Design the shaft of a 2800 rpm motor. Zero is the flange's face; plus runs to the rear.

- Driven hub: 14 j6, from -30 to 0, with a 5 × 5 × 22 key; an M5 thread in the end holds the hub on.
- Lip seals, 15 bore: 3.5 to 8.5 and 170 to 175.
- Ball bearings, 15 bore, 11 wide: from 11 and from 156. The front one must fix the shaft both ways; the rear one is pushed forward with 90 N.
- Rotor core: bore 20, from 62 to 122.
- Fan: hub from 178 to 196, bore 12 with a flat 5 from the axis; its first 1.5 mm is a round mouth, narrowing from 13 to 12.3, without the flat. It must not work off.

Peak torque is 4.5 Nm. The hub adds 350 N across at -15 and 100 N along, either way. The rotor runs in a 0.3 mm air gap, so its seat must be true to the bearings. 50,000 a year.

Everything lines up on this part, so it is turned from C45, and the shaft end and journals are ground between centres.

The side load bends it most at the front bearing. In the 14.6 mm grinding relief under its rear edge, 10.7 Nm gives 35 MPa, which is light for C45. The key bears on 17 × 2 mm in the hub: 4.5 Nm at radius 7 makes 19 MPa.

The body is 19.2 mm thick and gives each bearing a 2 mm shoulder. A circlip groove in front of the first bearing stops the shaft from moving inward. The rotor's seat is knurled to 20.1 mm and holds the core by its press fit, without a key. It is the thickest place, so the core passes over the rest freely; a fixture sets its position.

The rear end drops to 12 mm, with a flat to drive the fan and a groove for its circlip.

CAD program (FreeCAD, mm):

```python
"""Shaft."""

import math
import FreeCAD as App
import Part
from FreeCAD import Vector

FLIP = App.Rotation(Vector(1, 0, 0), 180)
END_D, END_L, END_TAP, END_TAP_DEPTH = 14, 30, 5, 12.5
KEY_W, KEY_L, KEY_AT, KEYWAY_DEPTH = 5, 22, -16, 3
KEYWAY_W = KEY_W - 0.027  # the middle of P9, which holds the key tight
BEARING_BORE = 15
BEARING_W = 11
FRONT_BEARING_AT = 11
REAR_BEARING_AT = 156
JOURNAL_GROOVE_D = 14.3
CORE_AT = 62
CORE_L = 60
SEAT_D, KNURL_FIT, SHOULDER_D, JOURNAL_FIT, RELIEF_W, RELIEF_D = 20, 0.1, 19.2, 0.01, 2, 14.6
FAN_AT = 178
FAN_HUB_L = 18
FAN_BORE = 12
FAN_FLAT = 5
FAN_FLAT_AT = FAN_AT + 1
FAN_GROOVE_D = 11.5
SHAFT_GROOVE_W = 1.1
SHAFT_END = 200
FAN_GROOVE_AT = FAN_AT + FAN_HUB_L + 0.2  # room for the moulded hub's scatter


def turned(points):
    """A body of revolution about Z from (r, z) corners."""
    corners = [Vector(r, 0, z) for r, z in points]
    section = Part.Face(Part.makePolygon(corners + corners[:1]))
    return section.revolve(Vector(0, 0, 0), Vector(0, 0, 1), 360)


def tapped(d, pitch, depth):
    """The room of a blind thread below z = 0: drilled two pitches deeper, and ending in the drill's point."""
    r, floor = (d - pitch) / 2, -depth - 2 * pitch
    return turned([(0, 0), (d / 2, 0), (d / 2, -depth), (r, -depth), (r, floor), (0, floor - r * math.tan(math.radians(31)))])


CENTRE_D, END_CONE_D = 4, 8  # mouths of the rear and front centre holes


def shaft_outline(stock=0):
    """The shaft's (r, z) corners from the drive end; stock lies on what is ground."""
    end, journal, body, seat, fan = END_D / 2 + stock, (BEARING_BORE + JOURNAL_FIT) / 2 + stock, SHOULDER_D / 2, (SEAT_D + KNURL_FIT) / 2, FAN_BORE / 2
    front = FRONT_BEARING_AT + BEARING_W
    return [(end - 0.8, -END_L), (end, 0.8 - END_L), (end, 0), (journal - 0.2, 0), (journal, 0.6), (journal, front), (body - 0.3, front), (body, front + 0.3),
            (body, CORE_AT - 2), (seat, CORE_AT), (seat, CORE_AT + CORE_L), (body, CORE_AT + CORE_L + 2), (body, REAR_BEARING_AT - 0.3), (body - 0.3, REAR_BEARING_AT),
            (journal, REAR_BEARING_AT), (journal, FAN_AT - 1.2), (journal - 0.4, FAN_AT), (fan, FAN_AT), (fan, SHAFT_END - 0.8), (fan - 0.8, SHAFT_END)]


SHAFT_GROOVES = [(FRONT_BEARING_AT - SHAFT_GROOVE_W, SHAFT_GROOVE_W, JOURNAL_GROOVE_D), (FRONT_BEARING_AT + BEARING_W - RELIEF_W, RELIEF_W, RELIEF_D),
                 (REAR_BEARING_AT, RELIEF_W, RELIEF_D), (FAN_GROOVE_AT, SHAFT_GROOVE_W, FAN_GROOVE_D)]

shaft = turned([(0, -END_L), *shaft_outline(), (0, SHAFT_END)])
for z, width, d in SHAFT_GROOVES:  # two grinding reliefs between the circlips' grooves
    shaft = shaft.cut(turned([(d / 2, z), (SEAT_D, z), (SEAT_D, z + width), (d / 2, z + width)]))

r, y = KEYWAY_W / 2, END_D / 2 - KEYWAY_DEPTH
low, high = KEY_AT - KEY_L / 2, KEY_AT + KEY_L / 2
slot = Part.Wire([
    Part.LineSegment(Vector(r, y, low + r), Vector(r, y, high - r)).toShape(),
    Part.Arc(Vector(r, y, high - r), Vector(0, y, high), Vector(-r, y, high - r)).toShape(),
    Part.LineSegment(Vector(-r, y, high - r), Vector(-r, y, low + r)).toShape(),
    Part.Arc(Vector(-r, y, low + r), Vector(0, y, low), Vector(r, y, low + r)).toShape(),
])
shaft = shaft.cut(Part.Face(slot).extrude(Vector(0, KEY_W, 0)))

# the flat that drives the fan
shaft = shaft.cut(Part.makeBox(FAN_BORE, 2, SHAFT_END - FAN_AT, Vector(-FAN_BORE / 2, FAN_FLAT, FAN_FLAT_AT)))

thread = tapped(END_TAP, 0.8, END_TAP_DEPTH)
thread.Placement = App.Placement(Vector(0, 0, -END_L), FLIP)
shaft = shaft.cut(thread)
for z, way, d in ((-END_L, 1, END_CONE_D), (SHAFT_END, -1, CENTRE_D)):
    shaft = shaft.cut(turned([(0, z), (d / 2, z), (0, z + way * d / 2 / math.tan(math.radians(30)))]))

result = shaft.removeSplitter()
Part.show(result)
```
